A hinged cover closes the top of a disinfection robot, over the tank openings. Coordinates in mm from the robot's centre on the floor; front is −y.

- Body rim: height 945, 444 wide, back at y 247. A hollow in its front, with its back at y −192, lets fingers reach under the cover.
- Hinges at the back: axis at y 255, height 947; M6 screws at x ±52 and ±88, 18 mm from the axis along the cover's rear slope, which is 16 mm up from its lower edge. Together they hold 8 N·m.
- Behind each hinge a 4 mm aluminium angle, 80 wide, is bonded inside the cover, against slope and shoulder. It holds the screws' nuts.
- Beneath stand a tank cap to 986 at (−95, −62) and an aerial to 1,001 at (22, 124).
- A mist nozzle with a 45 mm spigot stands upright at (0, 188); its flange needs a level seat at 992. Mist should leave toward the rear.
- The robot may be 1,200 high.
- Wiped daily; 200 a year.

At 200 a year a cover this size is best vacuum formed: ABS sheet over one raised tool, then trimmed and routed, with a wall of 3 mm. ABS takes daily wiping and knocks.

Forming wants slopes and round edges. The sides lean in by 28 degrees, so the cover releases easily and sheds water. The crown is slightly domed, which stiffens it, and peaks at 1,052.

Toward the rear the roof steps down at 52 degrees, about 10 mm clear of the aerial, and from y 150 a level shoulder follows at 992. There a 45.5 mm hole takes the nozzle. Its seat lies 60 mm below the crown, with the step between it and the front.

The front edge lies at y −222, so it overhangs the hollow by 30 mm as a finger grip. Four 6.6 mm holes in the rear slope take the hinge screws. The bonded angles must carry the hinges' torque: 4 N·m over a hinge's 60 mm would put about 44 MPa in the 3 mm wall alone, roughly where ABS yields.

I expect about 1 kg, with its centre 0.25 m from the axis: 2.5 N·m, so the hinges' 8 N·m hold it open anywhere.

The part in CadQuery (millimetres):

```python
"""Cap."""

import math
import cadquery as cq

LEFT = (-1, 0, 0)
SIDES = (-1, 1)
CLEAR = {3: 3.4, 4: 4.5, 5: 5.5, 6: 6.6, 8: 9}
HALF, NOSE, TAIL = 250, -275, 275
REAR_R = 140
PLATE_T = 4
WALL = 3
WAIST_TOP = 367
BODY_LOW = WAIST_TOP + PLATE_T
BODY_TOP = 945
LEAN_IN = 28
SIDE_DRAFT = 1.2
LEAN = math.degrees(math.atan(LEAN_IN / (BODY_TOP - BODY_LOW)))
CAP_FOOT = (HALF - LEAN_IN, -222, 500, 145, TAIL - LEAN_IN, REAR_R - LEAN_IN)
CAP_SLOPE, CAP_CROWN, CAP_CROWN_Y, CAP_CROWN_R, CAP_EDGE_R = 28, 1052, -50, 1100, 14
SHOULDER_Z, SHOULDER_Y, STEP_SLOPE, STEP_R = 992, 150, 52, 25
HINGE_X = 70
HINGE = (60, 30, 7)
HINGE_KNUCKLE = 16
HINGE_HOLES = (36, 18)
OUTLET_Y = 188
DUCT_D = 45


def sin(degrees):
    return math.sin(math.radians(degrees))


def cos(degrees):
    return math.cos(math.radians(degrees))


def tan(degrees):
    return math.tan(math.radians(degrees))


def plan(sizes, z, inset=0, draft=SIDE_DRAFT):
    """A level section of the cover: bowed front, round corners, sides that narrow toward the front by draft."""
    half, front, bow, corner, back, rear = (v - inset * k for v, k in zip(sizes, (1, -1, 1, 1, 1, 1)))
    out, hub = cq.Vector(cos(draft), -sin(draft)), cq.Vector(half - rear, back - rear)
    turn = math.degrees(math.asin((out.dot(hub) + rear - corner + (front + bow) * sin(draft)) / (bow - corner))) - draft
    ray, eye = cq.Vector(sin(turn), -cos(turn)), cq.Vector(0, front + bow)
    ends = [eye + ray * bow, eye + ray * (bow - corner) + out * corner, hub + out * rear, cq.Vector(hub.x, back)]
    right = [(p.x, p.y) for p in ends]
    left = [(-x, y) for x, y in right]
    return (
        cq.Workplane("XY", origin=(0, 0, z))
        .moveTo(*left[0])
        .threePointArc((0, front), right[0])
        .radiusArc(right[1], -corner)
        .lineTo(*right[2])
        .radiusArc(right[3], -rear)
        .lineTo(*left[3])
        .radiusArc(left[2], -rear)
        .lineTo(*left[1])
        .radiusArc(left[0], -corner)
        .close()
    )


HINGE_BEND = CAP_SLOPE - LEAN
HINGE_AXIS = cq.Vector(0, TAIL - LEAN_IN, BODY_TOP) + cq.Vector(0, cos((CAP_SLOPE + LEAN) / 2), sin((CAP_SLOPE + LEAN) / 2)) * (HINGE_KNUCKLE / 2 / cos(HINGE_BEND / 2))
MOVING_LEAF = cq.Plane(origin=HINGE_AXIS, xDir=LEFT, normal=(0, cos(CAP_SLOPE), sin(CAP_SLOPE)))
MOVING_LEAF_SCREWS = [(s * HINGE_X + i * HINGE_HOLES[0] / 2, HINGE_HOLES[1]) for s in SIDES for i in SIDES]


def cap_body(inset, past=0):
    """The cap as a solid, inset under its outer face, and past its lower edge."""
    radius = CAP_CROWN_R - inset
    crown = [(y, CAP_CROWN - CAP_CROWN_R + math.sqrt(radius ** 2 - (y - CAP_CROWN_Y) ** 2)) for y in (NOSE, CAP_CROWN_Y, TAIL)]
    foot = (SHOULDER_Y - inset * tan(STEP_SLOPE / 2), SHOULDER_Z - inset)
    step = [foot, (2 * TAIL, foot[1]), (2 * TAIL, foot[1] + 100), (foot[0] - 100 / tan(STEP_SLOPE), foot[1] + 100), foot]
    side_view = (
        cq.Sketch()
        .arc(*crown)
        .segment(crown[-1], (TAIL, BODY_TOP - 50))
        .segment((TAIL, BODY_TOP - 50), (NOSE, BODY_TOP - 50))
        .segment((NOSE, BODY_TOP - 50), crown[0])
        .assemble()
        .polygon(step, mode="s")
        .reset()
        .vertices(cq.selectors.NearestToPointSelector((foot[0], foot[1], 0)))
        .fillet(STEP_R / 2 + inset)
        .reset()
        .vertices(">Y")
        .fillet(STEP_R - inset)
        .reset()
    )
    side = cq.Workplane("YZ", origin=(-HALF, 0, 0)).placeSketch(side_view).extrude(2 * HALF)
    return (
        plan(CAP_FOOT, BODY_TOP - past, inset / cos(CAP_SLOPE) - past * tan(CAP_SLOPE))
        .extrude(CAP_CROWN - BODY_TOP + past + 5, taper=CAP_SLOPE)
        .intersect(side)
        .faces("|Z").faces(">Z")
        .edges(">Y")
        .fillet(CAP_EDGE_R - inset)
    )


def make_cap():
    outlet = cq.Workplane("XY", origin=(0, OUTLET_Y, SHOULDER_Z)).circle((DUCT_D + 0.5) / 2).extrude(-8)
    screws = (
        cq.Workplane(MOVING_LEAF)
        .workplane(offset=HINGE[2] - HINGE_KNUCKLE / 2)
        .pushPoints(MOVING_LEAF_SCREWS)
        .circle(CLEAR[6] / 2)
        .extrude(-12)
    )
    return cap_body(0).cut(cap_body(WALL, 2)).cut(outlet).cut(screws)


result = make_cap()
```
